Design the crank end of a hollow sheeting roller for a pasta machine. The roller tube has a seat of 23 mm bore, 8 mm deep; distances count outward from its end face. A bronze bush with an 11 mm bore has its flange face at 0.3 mm and ends at 3.1 mm. The cover's inner face is at 13.5 mm and its outer face at 15.3 mm, with an 11 mm hole for the crank. The crank is a 7 mm round rod ending in a hexagon, 5.95 mm across flats and 7.5 mm long; it is pushed in 12 mm by hand and pulled out again many times. It brings up to 4 N m, and also tries to tilt, since the hand pushes with 44 N some 125 mm outside the socket. The part lies beside the dough; one per machine, 50,000 a year.

Torque and tilting load the socket together. It begins with a round mouth, 7.1 mm wide and 5 mm deep, that carries the rod; behind it a hexagon of 6.05 mm across flats, down to 12.5 mm, takes the turning and steadies the tip. An 8 mm cone at the entrance guides the tip in and serves as a lathe centre.

The hexagon is rotary broached. Its 6.2 mm pilot hole is a little wider than the flats, so the broach cuts only the corners, and it goes on to 16 mm to leave room for the chips.

Outside, a 10.95 mm journal runs in the bush and ends 12.3 mm from the tube, 1.2 mm short of the cover. The wall around the mouth is 1.9 mm. A knurled rim of 23.02 mm presses into the tube's full 8 mm seat, with a tapered lead. The whole is turned from 303 stainless bar, which machines well and doesn't rust beside the dough.

CAD program (CadQuery, mm):

```python
"""Socket plug. z runs outward along the axis from the roller's middle; the tube's end face, from which the brief counts, lies at z = BODY = 73.2."""

from math import cos, radians, tan
import cadquery as cq

HALF = 75
BUSH_FLANGE = 1.5
END_PLAY = 0.3
EDGE = 0.4
LIGHT_PRESS = 0.02
ROLLER_JOURNAL_D = 10.95
BODY = HALF - BUSH_FLANGE - END_PLAY
SOCKET_END = 85.5
MOUTH_D, MOUTH_L, SOCKET_HEX, SOCKET_DEPTH, PILOT_D, PILOT_DEPTH = 7.1, 5, 6.05, 12.5, 6.2, 16
SOCKET_CENTRE_D = 8
PLUG_D = 23
PLUG_L = 8


def turned(profile):
    """A solid of revolution about z, from corners (radius, z)."""
    return cq.Workplane("XZ").polyline(profile).close().revolve(360, (0, 0), (0, 1))


def drill_hole(d, depth):
    """The room that a drill leaves, from z = 0 downward."""
    return turned([(0, 0), (d / 2, 0), (d / 2, -depth), (0, -depth - 0.3 * d)])


def journal(end, d):
    """A plain journal, from its end to the roller's shoulder."""
    return [(d / 2 - EDGE, end), (d / 2, end - EDGE), (d / 2, BODY)]


def socket():
    """The room for the crank's tip: a round mouth that centres and carries it, a short broached hexagon, and room for the chips."""
    centre = turned([(0, 0), (SOCKET_CENTRE_D / 2, 0), (0, -SOCKET_CENTRE_D / 2 / tan(radians(30)))])
    hexagon = cq.Workplane("XY").polygon(6, SOCKET_HEX / cos(radians(30))).extrude(-SOCKET_DEPTH)
    return (
        drill_hole(PILOT_D, PILOT_DEPTH)
        .union(drill_hole(MOUTH_D, MOUTH_L))
        .union(centre)
        .union(hexagon)
        .translate((0, 0, SOCKET_END))
    )


PLUG_RIM = [((PLUG_D + LIGHT_PRESS) / 2, BODY), ((PLUG_D + LIGHT_PRESS) / 2, BODY - PLUG_L + 0.8), (PLUG_D / 2 - 0.1, BODY - PLUG_L)]  # knurled

# outside, from the outer end to the inner
outside = journal(SOCKET_END, ROLLER_JOURNAL_D) + PLUG_RIM
plug = turned([(0, SOCKET_END), *outside, (0, BODY - PLUG_L)])

result = plug.cut(socket())
```
